Three upright copper phases in a switchboard are carried between two supports, left and right. Design the support; 2,000 are needed a year. Sizes run from the board's centre line, from the front plane of two horizontal cross members, and from mid-height between them.

- The cross members have M8 threads 154 mm from the centre line, 593.7 mm above and below mid-height.
- Insulating spacers, 36 mm across, press on the support's inner face, 170 mm out. M10 clamp bolts run through them 55 mm forward, at heights of ±563.7 mm.
- Six insulating plates locate the bars. Their tabs are 10 mm thick, reach from 30 to 60 mm forward and end 175.5 mm out. Heights: +465.8, +279.3, +139.8, −46.7, −209.7 and −384.2 mm.
- The bus weighs about 50 kg. Fault forces between phases balance within the plates.
- Other steel starts 174 mm out beside the cross members, and 222 mm out elsewhere.

An angle suits this: one leg stands beside the bus and the other lies on the cross members. I take 2.5 mm galvanised sheet, laser cut and bent once on a long brake, 1237 mm long.

The upright leg is 75 mm deep, which leaves about 15 mm of metal in front of the tabs' slots. The foot turns inward behind the bus, reaches 30 mm from the inner face and has 9 mm holes for the M8 bolts. Each half of the bus's weight, about 250 N, hangs on two of these, so strength isn't the issue; straightness is.

The slots are 30.4 × 10.4 mm, so a tab has 0.4 mm of play. The plates' heights aren't symmetrical. I cut each slot a second time at the mirrored height, twelve in all. The same piece, turned end for end, then serves the other side. The clamp bolts' 11 mm holes are symmetrical already.

The model, in FreeCAD:

```python
"""Bus support, drawn for the right side.

X runs outward from its inner face, 170 mm from the board's centre line; Y from the cross members' front plane, with the front toward -Y; Z from mid-height.
Among the constants, heights are from the floor and depths from the board's front.
"""

import FreeCAD as App
import Part
from FreeCAD import Vector
import math

FRAME_T = 2.5
CLEAR_8 = 9
CLEAR_10 = 11
UNIT = 1.375 * 25.4  # mounting unit X
ROWS_TOP, ROW_UNITS = 1712, 32
ROWS_BOTTOM = ROWS_TOP - ROW_UNITS * UNIT
CROSS_Y = 260
CROSS_Z = (ROWS_BOTTOM - UNIT, ROWS_TOP + UNIT)
RAIL_FLANGE = 30
PHASE_PITCH = 89
BAR_T = 6
STRAP_T = 5
BAR_GAP = 2 * STRAP_T  # two straps are clamped between the two bars of a phase
PHASE_W = BAR_GAP + 2 * BAR_T
END_SPACER_L = 70
BUS_SUPPORT_X = PHASE_PITCH + PHASE_W / 2 + END_SPACER_L
BUS_SUPPORT_H = 75
BUS_FOOT_X = 154
CLAMP_Y = 205
CLAMP_Z = (CROSS_Z[0] + 30, CROSS_Z[1] - 30)
BUS_BRACE_Z = (1619, 1432.5, 1293, 1106.5, 943.5, 769)
BUS_BRACE_T = 10
BUS_BRACE_TAB = (200, 230)
BUS_BRACE_PLAY = 0.4
BOTH = (-1, 1)


def mean(pair):
    return (pair[0] + pair[1]) / 2


def span(pair):
    return pair[1] - pair[0]


def mirrored(places):
    """Places to both sides of a middle, so that a piece fits either way up."""
    return sorted({round(s * p, 3) for p in places for s in BOTH})


clamps, braces = (mirrored(z - mean(CROSS_Z) for z in heights) for heights in (CLAMP_Z, BUS_BRACE_Z))

# The section of the folded sheet, with one thickness inside the bend
length = span(CROSS_Z) + 50
z0 = -length / 2
inner, outer = FRAME_T, 2 * FRAME_T
cx, cy = FRAME_T - outer, -outer  # centre of the bend
c45 = math.cos(math.radians(45))
a = Vector(FRAME_T, -BUS_SUPPORT_H, z0)
b = Vector(FRAME_T, cy, z0)
c = Vector(cx, 0, z0)
d = Vector(-RAIL_FLANGE, 0, z0)
e = Vector(-RAIL_FLANGE, -FRAME_T, z0)
f = Vector(cx, -FRAME_T, z0)
g = Vector(0, cy, z0)
h = Vector(0, -BUS_SUPPORT_H, z0)
section = Part.Wire([
    Part.makeLine(a, b),
    Part.Arc(b, Vector(cx + outer * c45, cy + outer * c45, z0), c).toShape(),
    Part.makeLine(c, d),
    Part.makeLine(d, e),
    Part.makeLine(e, f),
    Part.Arc(f, Vector(cx + inner * c45, cy + inner * c45, z0), g).toShape(),
    Part.makeLine(g, h),
    Part.makeLine(h, a),
])
support = Part.Face(section).extrude(Vector(0, 0, length))

depth = 3 * FRAME_T
cutters = []
for s in BOTH:
    foot = Vector(BUS_FOOT_X - BUS_SUPPORT_X, -2 * FRAME_T, s * span(CROSS_Z) / 2)
    cutters.append(Part.makeCylinder(CLEAR_8 / 2, depth, foot, Vector(0, 1, 0)))
for z in clamps:
    cutters.append(Part.makeCylinder(CLEAR_10 / 2, depth, Vector(-FRAME_T, CLAMP_Y - CROSS_Y, z), Vector(1, 0, 0)))
slot_w = span(BUS_BRACE_TAB) + BUS_BRACE_PLAY
slot_h = BUS_BRACE_T + BUS_BRACE_PLAY
for z in braces:
    corner = Vector(-FRAME_T, mean(BUS_BRACE_TAB) - CROSS_Y - slot_w / 2, z - slot_h / 2)
    cutters.append(Part.makeBox(depth, slot_w, slot_h, corner))

result = support.cut(cutters)
Part.show(result)
```
